Three leads run through a drone's hollow folding arm. They bend at the hinge each time the arm folds, and that movement must not reach the lead coiled further out in the tube. Rain that gets in at the hinge must stay out of the tube too.

- Seat: a round bore of 22 mm, 28 mm deep, in an aluminium fitting. At its floor it narrows to a 12.5 mm passage.
- Leads, measured from the bore's axis (y across, z up): two of 4 mm at y = ±3, z = -1.5; one of 3 mm at y = 0, z = 3.5.
- The leads are threaded on the bench, before the tube is bonded on.
- It must hold without glue, outdoors, for the arm's life.
- 7,200 a year.

One soft disc can grip and seal at once if the bore squeezes it. I make it 22.8 mm across for the 22 mm bore. The 0.8 mm of squeeze holds the disc by friction and closes its holes on the leads, so the holes can have the leads' own sizes, 4, 4 and 3 mm.

EPDM stands up to water and weather. The disc is flat with straight holes, so a plain water jet cuts it from 5 mm sheet and no rubber mould is needed. The narrowest web, between the two large holes, is 2 mm. A steel-rule die won't do here: the holes are narrower than the sheet is thick, so they would come out waisted, and the punches' walls would crush that web. The thickness gives each lead 5 mm of grip and uses little of the bore's depth. The narrowing at the bore's floor keeps the disc from being drawn towards the hinge.

CAD program (CadQuery, mm):

```python
"""Lead grommet. It lies flat on z = 0: x here is the brief's y (across), and y here is its z (up)."""

import cadquery as cq

SPIGOT_BORE = 22
LEADS = ((3, -1.5), (-3, -1.5), (0, 3.5))  # plus, minus and signal in the fitting
POWER_LEAD_D = 4
SIGNAL_LEAD_D = 3
LEAD_GRIP_T, LEAD_GRIP_PRESS = 5, 0.8

disc = (
    cq.Workplane("XY")
    .circle((SPIGOT_BORE + LEAD_GRIP_PRESS) / 2)
    .pushPoints(LEADS[:2])
    .circle(POWER_LEAD_D / 2)
    .pushPoints(LEADS[2:])
    .circle(SIGNAL_LEAD_D / 2)
    .extrude(LEAD_GRIP_T)
)

result = disc
```
